Close the top of a sealed cutter motor on a robot mower. The datum is the flat joint face of the motor's case, on the spindle's axis, with heights positive upward.

The case has a 66 mm bore and a 90 mm flange with four M5 threads on an 80 mm circle. The windings end at −10 mm. The spindle's upper bearing, a 6001 (28 mm outside), lies from −5 to +3 mm. Its outer ring must be able to slide, and a wave spring of 27.5 mm outside diameter, 0.7 mm high when fitted, presses down on it with 60 N.

A 5.5 mm motor cable leaves upward through an M12 × 1.5 gland. A flat bracket carrying the whole motor is clamped on top by the same four screws; allow up to 12 mm between it and the case. The gland stands in a 19 mm hole in this bracket, 23 mm from the axis and midway between two screws.

A side push on the blades puts about 200 N on this bearing. Rain and clippings collect on top. Build rate: 3,000 a year.

Bearing seat and spigot must run true to each other, or the spindle stands crooked in the motor. I turn the cap from 6061-T6 and cut spigot, seal groove and bearing seat in one chucking.

The spigot is 65.9 mm across and 8 mm long, which leaves 2 mm above the windings. Its groove takes a 62 × 2 mm O-ring. The groove's floor lies 1.6 mm from the case's bore, so the ring is squeezed by a fifth.

The bearing seat is 28.02 mm, a sliding fit, and goes 0.7 mm deeper than the bearing to make room for the spring. The thinnest metal above it is 3 mm.

The gland's thread needs solid metal between seat and groove. At 23 mm from the axis, 3 mm is left on the inside and 2.4 mm on the outside. The plate over the joint is 8 mm thick, with four 5.5 mm holes for the screws.

The part in build123d (millimetres):

```python
"""Motor cap. Heights count from the blades' plane, so the case's joint face lies at z = 84."""

import math
from build123d import *

CASE_TOP = 84
CASE_R = 45
CAP_TOP = 92
CAP_PCD = 80
CAP_BORE = 66
GLAND_OFF = 23
UPPER_BEARING = 79
SEAT_6001 = 14.01
WAVE = 0.7


def sin(a):
    return math.sin(math.radians(a))


def cos(a):
    return math.cos(math.radians(a))


def circle_of(pcd, count, start=0):
    return [(pcd / 2 * cos(start + 360 * k / count), pcd / 2 * sin(start + 360 * k / count)) for k in range(count)]


def shifted(points, inset):
    """An anticlockwise polygon with its sides moved inward, all alike or each by its own amount."""
    corners, out = [Vector(p) for p in points], []
    inset = inset if isinstance(inset, list) else [inset] * len(corners)
    for k, p in enumerate(corners):
        a, b = (p - corners[k - 1]).normalized(), (corners[(k + 1) % len(corners)] - p).normalized()
        q = p + (b * inset[k - 1] - a * inset[k]) / a.cross(b).Z
        out.append((q.X, q.Y))
    return out


def rounded(points, radii=0, inset=0):
    """A polygon with a radius at each corner."""
    points = shifted(points, inset) if inset else points
    radii = radii if isinstance(radii, list) else [radii] * len(points)
    if sum(a[0] * b[1] - a[1] * b[0] for a, b in zip(points, points[1:] + points[:1])) < 0:
        points, radii = points[::-1], radii[::-1]
    with BuildSketch() as sketch:
        Polygon(*points, align=None)
        for p, r in zip(points, radii):
            if r:
                fillet(sketch.vertices().sort_by_distance((*p, 0))[0], r)
    return sketch.sketch


def turned(profile, radii=0):
    """A profile of (radius, z), ready to revolve about Z."""
    return Plane.XZ * rounded(profile, radii)


def holes(plane, points, d, depth=12):
    """Holes through the part that is being built, square to plane and reaching depth to each side of it."""
    with Locations(plane), Locations(*points):
        Cylinder(d / 2, 2 * depth, mode=Mode.SUBTRACT)


CAP_SCREWS = circle_of(CAP_PCD, 4, 45)
SPIGOT_Z, RING_Z, RING_W, RING_R = CASE_TOP - 8, CASE_TOP - 4, 2.7, CAP_BORE / 2 - 1.6
CAP_OUTSIDE = [(CAP_BORE / 2 - 0.55, SPIGOT_Z), (CAP_BORE / 2 - 0.05, SPIGOT_Z + 0.5), (CAP_BORE / 2 - 0.05, CASE_TOP), (CASE_R, CASE_TOP), (CASE_R, CAP_TOP - 0.5), (CASE_R - 0.5, CAP_TOP)]
CAP_INSIDE = [(0, UPPER_BEARING + 10), (11.5, UPPER_BEARING + 10), (11.5, UPPER_BEARING + 8 + WAVE), (SEAT_6001, UPPER_BEARING + 8 + WAVE), (SEAT_6001, SPIGOT_Z + 0.5), (14.5, SPIGOT_Z)]

with BuildPart() as part:
    revolve(turned([*CAP_OUTSIDE, (0, CAP_TOP), *CAP_INSIDE]), Axis.Z)
    revolve(turned([(RING_R, RING_Z - RING_W / 2), (CASE_R, RING_Z - RING_W / 2), (CASE_R, RING_Z + RING_W / 2), (RING_R, RING_Z + RING_W / 2)]), Axis.Z, mode=Mode.SUBTRACT)
    holes(Plane.XY.offset(CAP_TOP), CAP_SCREWS, 5.5)
    holes(Plane.XY.offset(CAP_TOP), [(GLAND_OFF, 0)], 12, 20)  # M12 x 1.5 for the gland

result = part.part
```
